The upper housing of an indoor ball feeder carries a bowl of balls and encloses a rotor, which pushes 40 to 40.6 mm balls at 42 mm radius, with up to 13 N, out toward -x along y = -16; 20,000 a year. From the table and the rotor's axis, it meets a tub at height 46 (radius 98, then 196 mm wide to x = -112, with 25 mm corners; a lip 1.1 mm thick and 2 mm high, 1.4 mm in from the outside, except under the outlet; 2.9 mm screws at (-92, ±78), (-15, ±87), (54, ±69), in posts that end at 44 with wells 6.4 mm wide and 1 mm deep; 8 mm socket and cord holes at -9.5° and 18°), a motor plate beneath its floor at 46 (M3 at (-18, ±14), (6, ±28.5); 12 mm bush, screw heads at (-1.4, ±13.4), (25.4, ±13.4)), a chamber roof at 89.5 (screws at radius 71, at 15°, 105°, 285°) and the bowl's 2.2 mm flange at 101 (inner radius 70.9, four 14° notches, 25° twist). A tongue, 2.5 mm thick at its edges, lies over the outlet at 90.5, under M3 thumbscrews at (-95, -42.3) and (-95, 10.3). The rotor turns anticlockwise seen from above, and its arms reach down to 67.5.

One ABS moulding holds chamber, outlet and bowl collar, so a ball crosses no joint between rotor and outlet. The chamber's radius is 65 mm: a ball at 42 mm reaches 62.3, which leaves 2.7 mm. The floor is 2.5 mm thick, and the outlet's floor starts 0.4 mm lower and falls to 0.9 mm lower at the nose, so that the ball meets no step up.

An 18 mm high stripper turns the ball out. Its end runs into the outlet's near wall at 12°, so that the rotor can't wedge the ball there. The outlet starts 43 mm wide and opens outward by 0.5° a side, which lets a mould slide withdraw.

Four hooks, 12 mm wide, hold the bowl's flange with 0.2 mm of play. Windows beneath them let the core form their lips without further slides. Bosses for the tub's screws reach down from the deck, and the thumbscrews get seats for metal inserts, since the buyer will turn them often.

The model, in CadQuery:

```python
"""Base top."""

import math
import cadquery as cq

WALL, RIB = 2.5, 2.0
DRAFT, FINE_DRAFT, SHUT_OFF = 1.0, 0.6, 3.0
PILOT_D, CLEAR_D, BOSS_D = 2.4, 3.3, 6.0
WELL_D = 6.4
SPIGOT_H, SEAT = 1.0, 3.5  # how far a boss enters the tub's post, and how far the screw's head lies below that post's top
LEAD_IN = 0.5
BASE_R, NOSE_X, CORNER_R = 98, -112, 25
SEAM_Z = 46
DECK_Z = 56
DECK_EDGE_R = 6
LIP_W, LIP_H = 1.1, 2
COLLAR_R, COLLAR_Z, COLLAR_EDGE_R = 83, 101, 6.5
OUTLET_Y, DUCT_W = -16, 43  # passes an ITTF 40+ ball, 40 to 40.6 mm
SPUR_HALF, SPUR_Z, LEDGE_Z, LEDGE_X = 29.5, 92.5, 90.5, -88
SPUR_FLANK, SPUR_EDGE_R = ((-78, -53), (-42, -70.5)), 1.2
OUTLET_Z, LINTEL_Z, OUTLET_X = 48.2, 97.5, -48
CHAMBER_R, CHAMBER_Z = 65, 48.5
THROAT_R = 68
THROAT_Z = 89.5
STRIPPER_AT, STRIPPER_ANGLE, STRIPPER_L, STRIPPER_Z = (-24, -14.5), 218, 38, 66.5  # turns the balls out of their pockets
RAMP_FROM, RAMP_TURN, RAMP_L = 30.5, 26, 23  # the stripper runs out into the outlet's wall
EAR_R, EAR_W, EAR_FLARE, EAR_ANGLES = 71, 7, 25, (15, 105, 285)
HOOK_ANGLE = 55
HOOK_W = 12
HOOK_POST_R = 70.4
HOOK_R = 73.3
CLAMP_X = -95
CLAMP_HALF = 26.3
PROP_L, PROP_FROM, PROP_TO = 8, 2.1, 4.4  # a pad outside each thumbscrew, level with the tongue that it clamps
SPUR_HOLE, DECK_HOLE, DECK_SLOT_ANGLE = (-79, -44), (-91, -52), -33
JACK_ANGLE, CORD_ANGLE, GROMMET_D = -9.5, 18, 8
CASE_SCREW_R, CASE_SCREW_ANGLE = 87.5, 52
BOWL_WALL = 2.2
SEAT_R = 74.4
PLATE_NUTS = ((-18, -14), (-18, 14), (6, -28.5), (6, 28.5))
GEARBOX_X = 12
GEARBOX_PCD = 38
FEED_BUSH_D = 12


def polar(radius, angle):
    return radius * math.cos(math.radians(angle)), radius * math.sin(math.radians(angle))


def lean(height, angle=DRAFT):
    """What a drafted wall gives way over a height."""
    return height * math.tan(math.radians(angle))


CASE_SCREWS = [(x, side * y) for x, y in ((-92, 78), (-15, 87), polar(CASE_SCREW_R, CASE_SCREW_ANGLE)) for side in (-1, 1)]
CASE_SEAT_Z = SEAM_Z - 2 - SEAT
CLAMPS = [(CLAMP_X, OUTLET_Y + side * CLAMP_HALF) for side in (-1, 1)]
EARS = [polar(EAR_R, angle) for angle in EAR_ANGLES]
GEARBOX_HOLES = [(GEARBOX_X + x, y) for x, y in (polar(GEARBOX_PCD / 2, angle) for angle in range(45, 360, 90))]
HOOK_Z = COLLAR_Z + BOWL_WALL + 0.2
TONGUE_TOP = LEDGE_Z + WALL


def level(z):
    return cq.Workplane("XY", origin=(0, 0, z))


def turned(body, angle):
    return body.rotate((0, 0, 0), (0, 0, 1), angle)


def peg(d, z0, z1, angle=DRAFT, at=(0, 0)):
    """A boss or a core pin: d across at z0, drafted toward z1."""
    height = abs(z1 - z0)
    start, direction = cq.Vector(*at, z0), cq.Vector(0, 0, 1 if z1 > z0 else -1)
    if angle:
        return cq.Workplane(obj=cq.Solid.makeCone(d / 2, d / 2 - lean(height, angle), height, start, direction))
    return cq.Workplane(obj=cq.Solid.makeCylinder(d / 2, height, start, direction))


def slab(x0, x1, y0, y1, z0, z1, angle=DRAFT):
    """A rib or a window: the rectangle at z0, drafted toward z1; a negative angle widens it."""
    if angle < 0:  # drawn from its wide end
        grow = lean(abs(z1 - z0), -angle)
        return slab(x0 - grow, x1 + grow, y0 - grow, y1 + grow, z1, z0, -angle)
    return level(z0).center((x0 + x1) / 2, (y0 + y1) / 2).rect(abs(x1 - x0), abs(y1 - y0)).extrude(z1 - z0, taper=angle)


def pilot(mouth, floor):
    """The cored hole of a thread-forming screw."""
    return peg(PILOT_D, mouth, floor, FINE_DRAFT)


def spigot(tip, root, angle):
    """A screw's boss, chamfered to find its mate's well."""
    neck = tip + LEAD_IN
    return peg(BOSS_D, neck, root, -angle).union(peg(BOSS_D, neck, tip, 40))


def sector(r0, r1, start, arc, z):
    middle, end = start + arc / 2, start + arc
    return (
        level(z)
        .moveTo(*polar(r0, start))
        .lineTo(*polar(r1, start))
        .threePointArc(polar(r1, middle), polar(r1, end))
        .lineTo(*polar(r0, end))
        .threePointArc(polar(r0, middle), polar(r0, start))
        .close()
    )


def base_plan(z, inset=0.0):
    r, x, corner = BASE_R - inset, NOSE_X + inset, CORNER_R - inset
    return (
        level(z)
        .moveTo(0, -r)
        .threePointArc((r, 0), (0, r))
        .lineTo(x + corner, r)
        .tangentArcPoint((x, r - corner), relative=False)
        .lineTo(x, corner - r)
        .tangentArcPoint((x + corner, -r), relative=False)
        .close()
    )


def outlet_passage():
    """The channel from the feed chamber to the nose, which a slide forms."""
    length, angle = 100, 0.5
    grow = lean(length, angle)
    return (
        cq.Workplane("YZ", origin=(OUTLET_X - length, OUTLET_Y, (LINTEL_Z + OUTLET_Z) / 2))
        .rect(DUCT_W + 2 * grow, LINTEL_Z - OUTLET_Z + 2 * grow)
        .extrude(length, taper=angle)
    )


def widened(points, grow):
    """A counterclockwise polygon with its sides moved outward and its corners kept sharp."""
    corners = []
    for (ax, ay), (bx, by), (cx, cy) in zip(points[-1:] + points[:-1], points, points[1:] + points[:1]):
        before, after = math.atan2(by - ay, bx - ax), math.atan2(cy - by, cx - bx)
        reach, toward = grow / math.cos((after - before) / 2), (before + after - math.pi) / 2
        corners.append((bx + reach * math.cos(toward), by + reach * math.sin(toward)))
    return corners


def stripper():
    """Along +x. Its ramp eases the ball onto the outlet's near wall, so that the rotor's arm can't wedge it there."""
    x, y = polar(RAMP_L, -RAMP_TURN)
    foot = CHAMBER_Z - 1
    height = STRIPPER_Z - foot
    root = 0.1  # how far the ramp's flanks run on into the bar, as a part of their length
    ramp = [
        (RAMP_FROM - root * x, -root * y),
        (RAMP_FROM + x, y),
        (STRIPPER_L - root * (RAMP_FROM + x - STRIPPER_L), -root * y),
    ]
    bar = slab(0, STRIPPER_L, 0, WALL, STRIPPER_Z, foot, -DRAFT)
    return bar.union(level(foot).polyline(widened(ramp, lean(height))).close().extrude(height, taper=DRAFT))


def ear_plan(z, grow=0.0):
    """A screw ear of the chamber's roof, flared into its rim; along +x."""
    r, root = EAR_W / 2 + grow, EAR_R - CHAMBER_R
    x, y = polar(r, 90 - EAR_FLARE)
    half = y + lean(root + x, EAR_FLARE)
    return (
        level(z)
        .moveTo(EAR_R + x, y)
        .lineTo(CHAMBER_R, half)
        .lineTo(CHAMBER_R, -half)
        .lineTo(EAR_R + x, -y)
        .threePointArc((EAR_R + r, 0), (EAR_R + x, y))
        .close()
    )


def spur(inset):
    """The outlet spur: its near flank sweeps into the collar."""
    (mid_x, mid_y), (end_x, end_y) = SPUR_FLANK
    near, far = (NOSE_X + inset, OUTLET_Y - SPUR_HALF + inset), (NOSE_X + inset, OUTLET_Y + SPUR_HALF - inset)
    flank = cq.Edge.makeThreePointArc(
        cq.Vector(*near, 0), cq.Vector(mid_x, mid_y + inset, 0), cq.Vector(end_x, end_y + inset, 0)
    )
    centre = flank.arcCenter()
    body = (
        level(SEAM_Z)
        .polyline([(near[0], end_y - 10), (end_x, end_y - 10), (end_x, far[1] + 14), far])
        .close()
        .extrude(SPUR_Z - inset - SEAM_Z, taper=DRAFT)
        .cut(peg(2 * flank.radius(), SEAM_Z, SPUR_Z + 1, -DRAFT, (centre.x, centre.y)))
    )
    return body if inset else body.faces(">Z").edges("<Y").fillet(SPUR_EDGE_R)


def base_top_skin(inset=0.0):
    """Deck, spur and collar, with the feed chamber sunk in from above."""
    deck = base_plan(SEAM_Z, inset).extrude(DECK_Z - inset - SEAM_Z, taper=DRAFT)
    deck = deck.faces(">Z").edges().fillet(DECK_EDGE_R - inset)
    collar = peg(2 * (COLLAR_R - inset), SEAM_Z, COLLAR_Z - inset).faces(">Z").edges().fillet(COLLAR_EDGE_R - inset)
    skin = (
        deck.union(spur(inset))
        .cut(slab(NOSE_X - 5, LEDGE_X + inset, -60, 30, LEDGE_Z - inset, SPUR_Z + 1, 0))
        .union(collar)
        .cut(peg(2 * (CHAMBER_R + inset), CHAMBER_Z - inset, COLLAR_Z, -DRAFT))
        .cut(peg(2 * (THROAT_R + inset), THROAT_Z - inset, COLLAR_Z + 1, -DRAFT))
        .cut(peg(2 * SEAT_R, COLLAR_Z - 0.6 - inset, COLLAR_Z + 1, 0))
    )
    height = COLLAR_Z + 1 - (THROAT_Z - inset)
    ear = ear_plan(COLLAR_Z + 1, 0.3 + 0.8 * inset + lean(height)).extrude(-height, taper=DRAFT)
    for angle in EAR_ANGLES:
        skin = skin.cut(turned(ear, angle))
    if inset:
        skin = skin.cut(slab(NOSE_X - 5, OUTLET_X, OUTLET_Y - DUCT_W / 2 - RIB, OUTLET_Y + DUCT_W / 2 + RIB, SEAM_Z, COLLAR_Z, -FINE_DRAFT))
    return skin


top = base_top_skin().cut(base_top_skin(WALL))

# Rebate for the tub's lip
rebate = (
    base_plan(SEAM_Z, WALL - LIP_W - 0.15)
    .extrude(LIP_H + 0.2, taper=DRAFT)
    .cut(base_plan(0, WALL + 0.5).extrude(DECK_Z))
    .cut(slab(NOSE_X, LEDGE_X, OUTLET_Y - SPUR_HALF, OUTLET_Y + SPUR_HALF, 0, DECK_Z, 0))
)
top = top.cut(rebate)

# Outlet, and the stripper, which leads into its near wall
top = top.cut(outlet_passage().cut(peg(2 * CHAMBER_R, OUTLET_Z - 1, CHAMBER_Z, 0)))
top = top.union(turned(stripper(), STRIPPER_ANGLE).translate((*STRIPPER_AT, 0)))

# Bayonet hooks for the bowl
hook = slab(THROAT_R + 0.2, HOOK_POST_R, -HOOK_W / 2, HOOK_W / 2, COLLAR_Z - 1, HOOK_Z, 0).union(
    slab(THROAT_R + 0.2, HOOK_R, -HOOK_W / 2, HOOK_W / 2, HOOK_Z, HOOK_Z + RIB)
)
# Openings under the bayonet hooks, through which the core forms their lips
window = slab(HOOK_POST_R, HOOK_R, -HOOK_W / 2, HOOK_W / 2, HOOK_Z, THROAT_Z - WALL - 1, -SHUT_OFF)
for k in range(4):
    top = top.union(turned(hook, HOOK_ANGLE + 90 * k)).cut(turned(window, HOOK_ANGLE + 90 * k))

# Bosses: case screws, chamber roof, thumbscrew inserts
for x, y in CASE_SCREWS:
    top = top.union(spigot(CASE_SEAT_Z + SEAT - SPIGOT_H, DECK_Z - 1, DRAFT).translate((x, y, 0)))
    top = top.cut(pilot(CASE_SEAT_Z + SEAT - SPIGOT_H, DECK_Z - RIB).translate((x, y, 0)))
for x, y in EARS:
    top = top.union(peg(BOSS_D, THROAT_Z - 11, THROAT_Z - 1, -DRAFT, (x, y)))
    top = top.cut(pilot(THROAT_Z, THROAT_Z - 9).translate((x, y, 0)))
for (x, y), side in zip(CLAMPS, (-1, 1)):
    top = top.union(peg(7.4, LEDGE_Z - 9, LEDGE_Z - 1, -DRAFT, (x, y)))
    top = top.cut(peg(CLEAR_D, LEDGE_Z - 9, LEDGE_Z, 0, (x, y)))
    top = top.cut(peg(3.95, LEDGE_Z - 4, LEDGE_Z, 0, (x, y)))
    top = top.union(slab(x - PROP_L / 2, x + PROP_L / 2, y + side * PROP_FROM, y + side * PROP_TO, TONGUE_TOP, LEDGE_Z, 0))

# Chamber floor: shaft, heads of the gearbox's screws, screws of its plate
top = (
    top.cut(level(SEAM_Z).circle(FEED_BUSH_D / 2 + 0.2).extrude(WALL))
    .cut(level(SEAM_Z).pushPoints(GEARBOX_HOLES).circle(WELL_D / 2).extrude(WALL))
    .cut(level(SEAM_Z).pushPoints(PLATE_NUTS).circle(1.7).extrude(WALL))
)

top = (
    top.cut(peg(3.5, SPUR_Z - WALL - 1, SPUR_Z, 0, SPUR_HOLE))
    .cut(peg(2.5, DECK_Z - WALL - 1, DECK_Z, 0, DECK_HOLE))
    .cut(sector(COLLAR_R + 0.8, COLLAR_R + 2.3, DECK_SLOT_ANGLE - 5, 10, DECK_Z - WALL).extrude(WALL))
)

# The holes for the DC socket and the cord, half in each shell
for angle in (JACK_ANGLE, CORD_ANGLE):
    top = top.cut(
        cq.Workplane(
            obj=cq.Solid.makeCylinder(
                GROMMET_D / 2, 8, cq.Vector(*polar(BASE_R - 6, angle), SEAM_Z), cq.Vector(*polar(1, angle), 0)
            )
        )
    )

result = top
```
